- Gear on the middle one of three concentric robot shafts. It runs on the inner shaft's bearing; that shaft has its own bearing in the housing, at -31 to -21.
- Positions run toward the wrist from the rear face of the inner shaft's bearing. Sizes in mm.
- Inner shaft: bearing 20 × 42 × 12 at 0 to 12; seal 22 × 35 × 7 at 13 to 20.
- Middle tube: starts at 21; spline module 1, 32 teeth, to 33; plain 35.06 seat from 42 to 52.
- Outer tube: 41 bore, starts at 28. A seal with a 50 lip, carried on the outer tube's gear, sits at 16 to 24; that gear's 78 hub starts at 16.
- Pinion: module 2, 36 teeth, -2 to 14, centres 106 apart, ratio 36:70.
- Another gear's teeth end at -5, its 26 hub at 0. The washer on its pinion ends at -3 and comes within 71 of the axis.
- Peak 28.5 Nm, about 3,500 rpm, in oil.
- 2,000 a year

Three shafts meet here in little length, so the gear, the bearing housing and two sealing surfaces become one turned piece of 16MnCr5. It is broached, hobbed and case-hardened; seats, seal track and tooth flanks are then ground, the flanks to grade 5, as they run at 26 m/s.

The 70-tooth disc runs from -1 to 13. That leaves 4 mm to the teeth behind, 2 mm to the washer on their pinion and 3 mm to the hub ahead. The bearing sits inside the disc, in a bore 0.01 mm under 42, so it takes no extra length. The inner seal follows in a 35 mm bore.

Ahead of the disc a 50 mm sleeve, ground outside, gives the outer seal its track. A 40.4 mm nose then enters the outer tube with 0.3 mm of radial gap.

The sleeve's front edge has a smooth lead-in from 46 to 50 mm over 4 mm of length. The outer seal's lip is a millimetre or more under 50 when free, and could catch on a plain 0.5 mm chamfer, 49 mm across at its tip, as the gear goes in. The track ends at 22, still ahead of the lip.

Inside, the spline carries the torque. Beyond it a plain 35 mm bore presses on the tube's 35.06 mm seat and centres the wheel, which the spline's play couldn't do.

The model, in build123d:

```python
"""A5 wheel, the gear on the middle shaft. z runs toward the wrist, and the brief's 0 is at z = -157."""

import math
from collections import namedtuple
from build123d import *

UP = (0, 0, 1)
Seat = namedtuple("Seat", "name places d height inner lead", defaults=(0, 0))  # a round face or bore, open above its floor
Flat = namedtuple("Flat", "name places length width height")  # a face that is milled across
Groove = namedtuple("Groove", "name places d width outside", defaults=(False,))  # an undercut below each place
Slot = namedtuple("Slot", "name places width length height")  # round about each place, and open along its x
Turned = namedtuple("Turned", "start outside inside", defaults=((),))  # steps of (diameter, where it ends)
Teeth = namedtuple("Teeth", "module count start end")


def polar(radius, angle):
    return radius * math.cos(math.radians(angle)), radius * math.sin(math.radians(angle))


def evenly(count, first=0):
    return [first + 360 * k / count for k in range(count)]


LEAD = 0.5
PRESSURE_ANGLE, BACKLASH, SPLINE_PLAY = 20, 0.03, 0.01
RING_GRIP = 0.01
WRIST_SPUR = 2
A5_WHEEL_TEETH = Teeth(WRIST_SPUR, 70, -158, -144)
A5_WHEEL, A5_WHEEL_SPLINE = Turned(-158, [(144, -144), (50, -131), (40.4, -106)], [(42 - RING_GRIP, -145), (35, -137), (30.3, -115), (35, -106)]), Teeth(1, 32, -137, -115)
SEAL_LEAD_IN = [(25.5, -136), (25.5, -130), (22.5, -130)]  # radius, z: cut from the sleeve's front edge, it leaves a smooth cone from 46 across at -131 to 50 at -135, which spreads the outer seal's lip


def hull(circles):
    """The face that a band wraps round circles (x, y, radius), taken anticlockwise; at an inside corner it passes straight by."""
    if len(circles) == 1:
        return Pos(*circles[0][:2]) * Face(Wire.make_circle(circles[0][2]))
    lines = []
    for (x0, y0, r0), (x1, y1, r1) in zip(circles, circles[1:] + circles[:1]):
        out = math.degrees(math.atan2(y1 - y0, x1 - x0) - math.acos((r0 - r1) / math.dist((x0, y0), (x1, y1))))
        lines.append((Vector(x0, y0) + Vector(*polar(r0, out)), Vector(x1, y1) + Vector(*polar(r1, out)), out))
    edges = []
    corners = []
    for (x, y, r), before, after in zip(circles, lines[-1:] + lines[:-1], lines):
        turn = (after[2] - before[2]) % 360
        if turn > 255 and len(circles) > 2:
            point = Vector(x, y) + Vector(*polar(r / math.cos(math.radians(180 - turn / 2)), before[2] + turn / 2 - 180))
            corners.append((point, None, point))
        else:
            corners.append((before[1], Vector(x, y) + Vector(*polar(r, before[2] + turn / 2)), after[0]))
    for corner, following in zip(corners, corners[1:] + corners[:1]):
        if corner[1] is not None:
            edges.append(Edge.make_three_point_arc(*corner))
        edges.append(Edge.make_line(corner[2], following[0]))
    return Face(Wire(edges))


def spun(points, place=Location(), curve=()):
    """A profile of (radius, height) turned about z; curve continues it as a spline."""
    corners = [(r, 0, z) for r, z in points]
    edges = [Edge.make_line(a, b) for a, b in zip(corners, corners[1:])]
    if curve:
        edges.append(Edge.make_spline([Vector(r, 0, z) for r, z in curve]))
    else:
        edges.append(Edge.make_line(corners[-1], corners[0]))
    return place * Solid.revolve(Face(Wire(edges)), 360, Axis.Z)


def envelope(steps, sense):
    """The steps without their grooves: sense is 1 for an outside, -1 for a bore."""
    sizes = [sense * d for d, _ in steps]
    return [(sense * min(max(sizes[:k + 1]), max(sizes[k:])), end) for k, (_, end) in enumerate(steps)]


def contour(start, steps, sense):
    """The (radius, z) corners of a row of turned steps, with a lead-in at each open edge."""
    plain, points = envelope(steps, sense), []
    for k, (d, end) in enumerate(steps):
        begin = steps[k - 1][1] if k else start
        for z, other, way in ((begin, k - 1, 1), (end, k + 1, -1)):
            drop = sense * (d - plain[other][0]) / 2 if 0 <= other < len(steps) else d
            corner = [(d / 2 - sense * LEAD, z), (d / 2, z + way * LEAD)] if d and d == plain[k][0] and drop > 1.5 * LEAD else [(d / 2, z)]
            points += corner[::way]
    return points


def turned(shape):
    outside = contour(shape.start, shape.outside, 1)
    inside = contour(shape.start, shape.inside or [(0, shape.outside[-1][1])], -1)
    points = outside + inside[::-1]
    solid_ends = [k for k, (r, _) in enumerate(points) if r == 0]
    for k in solid_ends[::-1]:
        if points[k - 1][0] == 0 and points[(k + 1) % len(points)][0] == 0:
            del points[k]
    return spun(points)


def flank(module, count, play, tip, root, steps=2):
    """Radii and half-angles of an involute tooth, from root to tip; tip and root count in modules from the pitch circle."""
    pitch = module * count / 2
    base = pitch * math.cos(math.radians(PRESSURE_ANGLE))
    rolled = lambda r: math.tan(math.acos(base / r)) - math.acos(base / r)
    low, high = pitch - root * module, pitch + tip * module
    foot = max(base, low)
    radii = ([low] if low < base - 0.05 else []) + [foot + (high - foot) * k / steps for k in range(steps + 1)]
    return [(r, math.degrees((math.pi * module / 2 - play) / (2 * pitch) + rolled(pitch) - rolled(max(r, base)))) for r in radii]


def toothed(module, count, play, tip):
    """The face of a gear or splined shaft, with a tooth on the x axis."""
    side, edges = flank(module, count, play, tip, 1.25), []
    for middle in evenly(count):
        rising, falling = ([polar(r, middle + way * half) for r, half in side] for way in (-1, 1))
        for points in (rising, falling):
            edges += [Edge.make_line(*points[:2])] * (len(points) > 3) + [Edge.make_three_point_arc(*points[-3:])]
        edges += [Edge.make_line(rising[-1], falling[-1]), Edge.make_line(falling[0], polar(side[0][0], middle + 360 / count - side[0][1]))]
    return Face(Wire(edges))


def socket_outline(teeth):
    """The corners of a splined bore."""
    side = flank(teeth.module, teeth.count, -SPLINE_PLAY, 1.15, 0.9, steps=4)
    return [polar(r, middle + way * half) for middle in evenly(teeth.count) for way in (-1, 1) for r, half in side[::-way]]


def tooth_play(teeth):
    return BACKLASH if teeth.module > 1 else SPLINE_PLAY


def cut_teeth(teeth):
    outside = Face(Wire.make_circle(teeth.module * (teeth.count / 2 + 1.5)), [toothed(teeth.module, teeth.count, tooth_play(teeth), 1.1).outer_wire()])
    extrude(Pos(0, 0, teeth.start) * outside, teeth.end - teeth.start, dir=UP, mode=Mode.SUBTRACT)


def cut_socket(teeth):
    extrude(Pos(0, 0, teeth.start) * Face(Wire.make_polygon(socket_outline(teeth))), teeth.end - teeth.start, dir=UP, mode=Mode.SUBTRACT)


def cutter(feature):
    """What one machined feature takes away, about its own place."""
    if isinstance(feature, Flat):
        return Solid.make_box(feature.length, feature.width, feature.height, Plane((-feature.length / 2, -feature.width / 2, 0)))
    if isinstance(feature, Slot):
        return Solid.extrude(hull([(x, 0, feature.width / 2) for x in (0, feature.length)]), (0, 0, feature.height))
    r = feature.d / 2
    if isinstance(feature, Groove):
        inner, outer = (r, r + 40) if feature.outside else (0, r)
        return spun([(inner, 0), (outer, 0), (outer, -feature.width), (inner, -feature.width)])
    if isinstance(feature, Seat):
        mouth = [(r, feature.height - feature.lead)] * bool(feature.lead) + [(r + feature.lead, feature.height)]
        return spun([(feature.inner / 2, 0), (r, 0), *mouth, (feature.inner / 2, feature.height)])
    core = r - feature.pitch / 2
    thread = [(r, -feature.thread), (core, -feature.thread)] * bool(feature.thread)
    return spun([(0, 0), (r, 0), *thread, (core, -feature.depth), (0, -feature.depth - core * math.tan(math.radians(31 if feature.reamed else 20)))])


def machine(features):
    for feature in features:
        with Locations(feature.places):
            add(cutter(feature), mode=Mode.SUBTRACT, clean=False)


shape = A5_WHEEL
teeth = [A5_WHEEL_TEETH]
socket = A5_WHEEL_SPLINE
features = ()

with BuildPart() as piece:
    add(turned(shape))
    add(spun(SEAL_LEAD_IN), mode=Mode.SUBTRACT)
    for row in teeth:
        cut_teeth(row)
    if socket:
        cut_socket(socket)
    machine(features)

result = piece.part
```
